The arms of a measuring machine swing while it works. A setter should notice the root of each arm, so it is to carry a bright, rounded marker.

- Place: on the arm's flat back, 38 mm wide between its bends. The arm is 3 mm aluminium sheet.
- A 3.4 mm hole lies on the arm's centre line, 11 mm from its root end, and can be reached from underneath until the arm goes on its hinge.
- The marker must not stand beyond the root end.
- It moves with the arm through about 120° and carries no load but a knock from a hand.
- No sharp edges; coolant mist.
- Light, as it rides on a moving arm.
- 600 a year.

Orange ABS gives the colour without paint, and 600 pieces a year of a small open cup justify a simple mould.

The hood is 34 mm long, 22 mm wide and 15 mm high, so it sits wholly on the flat part of the arm. One end is flush with the arm's root. The other slopes down along the arm, and the upper edges are rounded by 6.5 mm. A 2 mm wall, 1.5 mm thick on the slope, keeps it light.

A boss stands inside over the arm's hole. A 2.9 x 9.5 mm thread-forming screw comes up through the 3 mm sheet and bites 6.5 mm into it, so no fastener shows. One screw is enough to hold the hood down, but alone it would leave only friction to stop the hood from turning, and that is too little for a knock. At some 300 N of clamp and a friction of 0.3, the boss and the screw's head, each rubbing at a mean radius of 2.3 mm, hold 0.4 N m together. About 20 N from the side, 20 mm from the screw, would turn the hood, and its end would then stand beyond the arm's root. So the rim is set in a thin bead of neutral-cure silicone all round before the screw is tightened: its 190 mm², some 15 mm from the screw, add 1.4 N m even at 0.5 MPa, or 70 N at the same place. Rim and arm are degreased first, the hood is held flush with the arm's root while the screw is tightened, and what oozes out is wiped off. The silicone then cures for a day before the hood may be knocked.

The cup parts at its rim. All walls taper toward the top, so it needs no side action.

The model, in build123d:

```python
"""Arm hood. The arm's back is z = 0, x runs along the arm, and the arm's root end is at x = -8."""

import functools
import math
from build123d import *

COVER_WALL = 2
HOOD_FROM, HOOD_TO, HOOD_HALF, HOOD_HEIGHT, HOOD_SCREW = -8, 26, 11, 15, 3


def corners_of(points):
    """Each corner with the unit ways toward the one before and the one after."""
    flat = [Vector(p[0], p[1]) for p in points]
    return [(b, (a - b).normalized(), (c - b).normalized(), p[2] if len(p) > 2 else 0) for a, b, c, p in zip(flat[-1:] + flat, flat, flat[1:] + flat, points)]


def outline(points):
    """A flat face through corners (x, y) or (x, y, radius)."""
    stops = []
    for b, u, v, r in corners_of(points):
        half = math.radians(u.get_angle(v)) / 2
        stops.append((b + u * (r / math.tan(half)), b + (u + v).normalized() * (r / math.sin(half) - r), b + v * (r / math.tan(half))) if r else (b,))
    edges = []
    for here, there in zip(stops, stops[1:] + stops):
        if len(here) == 3:
            edges.append(Edge.make_three_point_arc(*here))
        if (there[0] - here[-1]).length > 1e-6:
            edges.append(Edge.make_line(here[-1], there[0]))
    face = Face(Wire(edges))
    return face if face.normal_at().Z > 0 else -face


def inset(points, d):
    """The corners of an anticlockwise outline, moved in by d."""
    moved = []
    for b, u, v, r in corners_of(points):
        way = 1 if v.cross(u).Z > 0 else -1
        p = b + (u + v).normalized() * (way * d / math.sin(math.radians(u.get_angle(v)) / 2))
        moved.append((p.X, p.Y, max(r - way * d, 0.5) if r else 0))
    return moved


def oblong(x0, x1, y0, y1, r=0):
    return [(x0, y0, r), (x1, y0, r), (x1, y1, r), (x0, y1, r)]


def boss(at, d, z0, z1, angle=2, plane=Plane.XY):
    """A round boss of diameter d at z0, which widens by the angle toward z1."""
    return plane * Solid.make_cone(d / 2, d / 2 + abs(z1 - z0) * math.tan(math.radians(angle)), abs(z1 - z0), Plane((*at, z0), z_dir=(0, 0, z1 - z0)))


def shell_form(rim, crown, height, edge, wall, plane=Plane.XY):
    """A moulded cup from its rim's outline up to its crown's: the outer form and the room inside."""
    forms, top = [], abs(height)
    for d in (0, wall):
        upper = [[u + (v - u) * (top - d) / top for u, v in zip(a, b)] for a, b in zip(rim, crown)]
        lid = plane * Pos(0, 0, math.copysign(top - d, height))
        body = Solid.make_loft([plane * outline(inset(rim, d)).outer_wire(), lid * outline(inset(upper, d)).outer_wire()], ruled=True)
        forms.append(body.fillet(edge - d, body.faces().sort_by(Axis((0, 0, 0), plane.z_dir * height))[-1].edges()))
    return forms


TAPPING_PILOT = 2.3


def screw_bosses(room, places, height, plane=Plane.XY):
    """Stands bosses for 2.9 mm thread-forming screws in a moulding's room."""
    with BuildPart() as hollow:
        add(room)
        add([boss(p, 5.6, 0, height, 1, plane) for p in places], mode=Mode.SUBTRACT)
        add([boss(p, TAPPING_PILOT - 0.2, height - 3, 0, 0.5, plane) for p in places])
    return hollow.part


@functools.cache
def hood_form():
    outer, room = shell_form(oblong(HOOD_FROM, HOOD_TO, -HOOD_HALF, HOOD_HALF, 7), oblong(HOOD_FROM + 1, HOOD_TO - 13, 2 - HOOD_HALF, HOOD_HALF - 2, 7.5), HOOD_HEIGHT, 6.5, COVER_WALL)
    return outer, screw_bosses(room, [(HOOD_SCREW, 0)], HOOD_HEIGHT)


# The rim is set in silicone on the arm, so that a knock doesn't turn the hood about its one screw
form = hood_form()

with BuildPart() as moulding:
    add(form[0])
    add(form[1], mode=Mode.SUBTRACT)

result = moulding.part
```
